- Top cover of a hospital robot. It hides the deck plate and sheds spills, and lifts off by hand without tools.
- Datum: the deck plate's top face and centre; y toward the rear, x toward the left.
- Plate: 738 × 538 mm, corners R101. It carries all loads; the cover lies on it. Two notches in its front edge, 62 mm wide and 26 mm deep about x = ±123, let the ultrasonic heads pass as the cover lifts.
- Six pegs, 12 mm across, are bonded under the cover at x = ±215, y = 0 and ±300. Rubber bushes in the plate grip them.
- Body below: 750 × 550 mm, corners R107, to be matched in outline.
- Scanners look out all round at −77; keep 10 mm clear above that.
- Four ultrasonic heads in front at x = ±106 and ±140, 43 mm below the datum. Their rubber sleeves need 14 mm holes.
- Modules, fitted later by some users: feet at x = ±180, y = ±250, needing 24 mm openings; a lead at (−55, 290), needing 40 mm. Until then the top must be closed and plain.
- 100 a year.

A shallow box this large, at 100 a year, suits vacuum forming: one simple tool and one sheet of ABS. The sheet is 4 mm thick and stretches to about 3.1 mm. It carries no load, as the plate lies directly beneath.

The skirt falls 61 mm below the datum and stays 16 mm above the scan plane. Its sides lean in by 1 degree so that the cover leaves the tool. The lower edge keeps the body's 750 × 550 mm, and the top edge is rounded to 4 mm, which wipes clean.

Open holes for modules would let spills in on every robot without one. Instead, grooves 3 mm wide are cut from inside round the five places and leave a skin of 1 mm. Outside, nothing shows. Whoever fits a module cuts out only the discs it needs.

The four sensor holes are drilled square to the leaning skirt, so that the sleeves seat evenly.

The model, in CadQuery:

```python
"""Deck cover. It lifts off the deck plate by hand. Here z = 0 is the floor; the datum, the deck plate's top face, lies at z = 296.9."""

from math import cos, radians, sin, tan
import cadquery as cq

SIDES = (1, -1)
LENGTH, WIDTH, CORNER_R = 750, 550, 107
SKIRT_Z = 236
DECK_Z = 300
NOSE_Y = LENGTH / 2
DECK_WALL = 3.1
DECK_DRAFT, DECK_EDGE_R = 1, 4
SONAR_XS = (-140, -106, 106, 140)
SONAR_Z = 254
SONAR_HOLE = 14  # behind the lip of the rubber sleeve
MODULE_HOLES = (360, 500)
MODULE_LEAD = (-55, 290)
FOOT_KNOCKOUT, LEAD_KNOCKOUT, SCORE_W, SCORE_SKIN = 24, 40, 3, 1  # scored inside the deck cover; a module's feet pass through and stand on the plate


def both(x, y):
    """A place and its three mirror images."""
    return [(i * x, j * y) for j in SIDES for i in SIDES]


def pattern(size, x=0, y=0):
    """The corners of a rectangle about (x, y)."""
    return [(x + u, y + v) for u, v in both(size[0] / 2, size[1] / 2)]


SKIRT = cq.Plane(
    origin=(0, (SONAR_Z - SKIRT_Z) * tan(radians(DECK_DRAFT)) - NOSE_Y, SONAR_Z),
    xDir=(1, 0, 0),
    normal=(0, -cos(radians(DECK_DRAFT)), sin(radians(DECK_DRAFT))),
)
KNOCKOUTS = [*((p, FOOT_KNOCKOUT) for p in pattern(MODULE_HOLES)), (MODULE_LEAD, LEAD_KNOCKOUT)]


def plan(inset=0):
    """The body's outline in plan, so far inside the covers' outer face."""
    return cq.Sketch().rect(WIDTH - 2 * inset, LENGTH - 2 * inset).vertices().fillet(CORNER_R - inset).reset()


def deck_body(inset):
    """The deck's form, so far inside its outer face."""
    return (
        cq.Workplane("XY", origin=(0, 0, SKIRT_Z))
        .placeSketch(plan(inset))
        .extrude(DECK_Z - SKIRT_Z - inset, taper=DECK_DRAFT)
        .faces(">Z")
        .edges()
        .fillet(DECK_EDGE_R / 2 if inset else DECK_EDGE_R)
    )


cover = deck_body(0).cut(deck_body(DECK_WALL))

sonar_holes = (
    cq.Workplane(SKIRT)
    .pushPoints([(x, 0) for x in SONAR_XS])
    .circle(SONAR_HOLE / 2)
    .extrude(-2 * DECK_WALL)
)
cover = cover.cut(sonar_holes)

for place, d in KNOCKOUTS:
    score = (
        cq.Workplane("XY", origin=(0, 0, DECK_Z - SCORE_SKIN))
        .pushPoints([place])
        .circle(d / 2)
        .circle(d / 2 - SCORE_W)
        .extrude(SCORE_SKIN - DECK_WALL)
    )
    cover = cover.cut(score)

result = cover
```
